A drilled air gallery in a gripper's acetal body has to be closed for good where the drill came in. The hole is 4 mm in diameter, and a cross hole that must stay open begins 6.4 mm from its mouth; nothing may stand out of the body's side. The air reaches 6 bar, which pushes outward with 12.6 mm² x 0.6 MPa = 7.5 N, and 300 a year are needed.

With only 7.5 N to hold, a thread or a separate seal would be more than the job needs. I turn a barbed plug from brass bar and press it in. It is 4.09 mm over the barbs, so the softer acetal closes round it with 0.09 mm of interference.

At 5 mm long it ends 1.4 mm short of the cross hole when its outer face is flush. There are two barbs and a plain land 1.5 mm long at the outer end. Each barb has a ramp toward the inside and a square shoulder toward the mouth, so it enters easily and bites when air pushes it back. The grooves are 0.3 mm deep and give the displaced plastic somewhere to go. Shape and parting-off need one chucking.

The model, in build123d:

```python
"""Channel plug."""

from build123d import *

BARB_TIGHT, BARB_PITCH = 0.09, 1.5  # brass that is pressed into acetal
GALLERY_D = 4
PLUG_L = 5


def half_section(*points):
    """The (radius, z) outline of a round piece."""
    with BuildSketch(Plane.XZ) as section:
        Polygon(*points, align=None)
    return section.sketch


def barbed(d, length, pitch=BARB_PITCH):
    """The outline of a plug that enters with z = length first. Land, ramp and groove take a third of the pitch each."""
    crest, root, third, points = d / 2, d / 2 - pitch / 5, pitch / 3, []
    for k in range(int(length // pitch)):
        tip = length - k * pitch
        points += [(root, tip), (crest, tip - third), (crest, tip - 2 * third), (root, tip - 2 * third)]
    return [(crest, 0)] + points[-3::-1]


PLUG_BARBS = barbed(GALLERY_D + BARB_TIGHT, PLUG_L)

with BuildPart() as plug:
    revolve(half_section((0, 0), *PLUG_BARBS, (0, PLUG_L)), Axis.Z)

result = plug.part
```
